Gas ports leave our factory clean and dry and must stay so until installation. This cap closes the upper one. The port is a flat round boss, 82 mm in diameter, with a central recess 41.2 mm wide and 2.5 deep, whose floor is only a ledge round the 38 mm gas opening, and six #10-32 threads, 8.1 deep, on a 62.0 mm circle. The seal is an O-ring of 41 mm inside diameter and 5 mm cord, lying on the boss's face. It must be squeezed by about a fifth however hard the screws are pulled. The cap should not shed particles, and customers put it back on when they return a unit. It has to stay within the boss's diameter. 1,000 a year.

A returned unit needs the cap again, so it is metal: 6061-T6, turned from bar and black anodised, which leaves no flaking paint near the port.

The spigot does the main work. At 41 mm it centres in the recess with 0.1 mm of play all round, and it holds the O-ring in place. It is 6.4 mm long and bottoms in the 2.5 mm recess, so the flange always stops 3.9 mm above the boss. The 5 mm cord is then squeezed by 22%, whatever the screws' torque.

The flange is 76 mm across and 6 mm thick. Three screws are enough, so it has 5.3 mm holes over every second thread. The spigot's end and the outer rim have 0.5 mm chamfers, for easy entry and for the hands.

The part in CadQuery (millimetres):

```python
"""Shipping cap. Its spigot bottoms in the KF40 recess and so sets the O-ring's squeeze."""

import cadquery as cq

UNF_10_CLEAR = 5.3  # #10-32

KF_DEPTH, KF_GAP = 2.5, 3.9
INLET_HOLES_D = 62
CAP_D, CAP_T, CAP_SPIGOT, CAP_HOLES = 76, 6, 41, 3
EDGE_BREAK = 0.5

cap = (
    cq.Workplane("XY", origin=(0, 0, -KF_DEPTH))
    .circle(CAP_SPIGOT / 2)
    .extrude(KF_DEPTH + KF_GAP)
    .faces(">Z")
    .workplane()
    .circle(CAP_D / 2)
    .extrude(CAP_T)
)
cap = cap.faces("<Z or >Z").edges().chamfer(EDGE_BREAK)
cap = (
    cap.faces(">Z")
    .workplane()
    .polarArray(INLET_HOLES_D / 2, 60, 360, CAP_HOLES)
    .hole(UNF_10_CLEAR)
)

result = cap
```
